- Needed: 24,000 a year, to close a stack of thin spring discs on its sleeve in a shaft coupling.
- Datum: the face away from the discs, z = 0. The discs start at z = 2.35.
- The sleeve is 7.72 mm outside with a 0.81 mm wall. It enters from the disc side, ends at z = 0.2, and can be spread after assembly to lock it.
- A hard washer, 11 mm across with a 6.6 mm bore, presses on z = 0 with 17 kN.
- A neighbouring flange lies level with z = 0 and has an 11.8 mm hole round the axis. It tilts 1° and can come 0.8 mm toward the discs; it must not touch.
- The discs bend 1° where they leave this part, once a turn.
- Damp air, no oil on the clamped faces.

The sleeve has to be locked without spoiling the seat for the washer. The bore is 7.7 mm H7, a press fit, with a small lead-in on the disc side. At the other end it opens at 10° over 1.2 mm to take the spread sleeve. The mouth is then 8.1 mm, which leaves 43 mm² of seat and an average of 393 MPa.

The seat end is 11 mm across, so it can enter the flange's hole. The wider 12 mm lip begins 1.7 mm up, out of the flange's reach. Toward the discs the lip is flat to 10.5 mm and crowned at R2 beyond, so that no edge digs in as they bend.

A groove between lip and seat leaves 40 mm² of section, or 425 MPa. I turn the ring from heat-treated 42CrMo4 bar, ream it and grind it to height.

The part in CadQuery (millimetres):

```python
"""Ring. Seat and taper on z = 0, lead-in at the lip."""

from math import radians, sqrt, tan
import cadquery as cq

GAP = 6.5
DISCS, DISC_T = 6, 0.3  # strip sold hard-rolled to 1500 MPa; thinner discs would buckle at the rated torque
STACK = DISCS * DISC_T
COLLAR_H = (GAP - STACK) / 2
SEAT_D = 11  # on the side away from the discs
LIP_D, LIP_T = 12, 0.65
CLAMP_D, LIP_R = 10.5, 2  # the lip is flat this far, then crowned, so that no edge bears on the discs
LIP_DROP = LIP_R - sqrt(LIP_R**2 - ((LIP_D - CLAMP_D) / 2) ** 2)
RELIEF_R = 0.5  # relief groove behind the lip, down to the clamping diameter
RING_BORE = 7.7  # H7
LEAD_L, LEAD_ANGLE = 0.2, 25  # lead-in on the sleeve and in the ring
LEAD = LEAD_L * tan(radians(LEAD_ANGLE))
TAPER_L, TAPER_ANGLE = 1.2, 10  # in the ring, takes the sleeve's flared end


def collar_section():
    """Half section of the ring before it is bored: seat on z = 0, relief groove, crowned lip toward the discs."""
    relief = COLLAR_H - LIP_T - RELIEF_R
    groove_x = CLAMP_D / 2 + RELIEF_R
    seat_top = relief - sqrt(RELIEF_R**2 - (groove_x - SEAT_D / 2) ** 2)
    return (
        cq.Workplane("XZ")
        .moveTo(0, COLLAR_H)
        .lineTo(CLAMP_D / 2, COLLAR_H)
        .tangentArcPoint((LIP_D / 2, COLLAR_H - LIP_DROP), relative=False)
        .lineTo(LIP_D / 2, relief + RELIEF_R)
        .lineTo(groove_x, relief + RELIEF_R)
        .threePointArc((CLAMP_D / 2, relief), (SEAT_D / 2, seat_top))
        .lineTo(SEAT_D / 2, 0)
        .lineTo(0, 0)
        .close()
    )


mouth = RING_BORE / 2 + TAPER_L * tan(radians(TAPER_ANGLE))
bore = (
    cq.Workplane("XZ")
    .polyline([(0, 0), (mouth, 0), (RING_BORE / 2, TAPER_L), (RING_BORE / 2, COLLAR_H - LEAD_L),
               (RING_BORE / 2 + LEAD, COLLAR_H), (0, COLLAR_H)])
    .close()
    .revolve(360, (0, 0, 0), (0, 1, 0))
)
ring = collar_section().revolve(360, (0, 0, 0), (0, 1, 0)).cut(bore)

result = ring
```
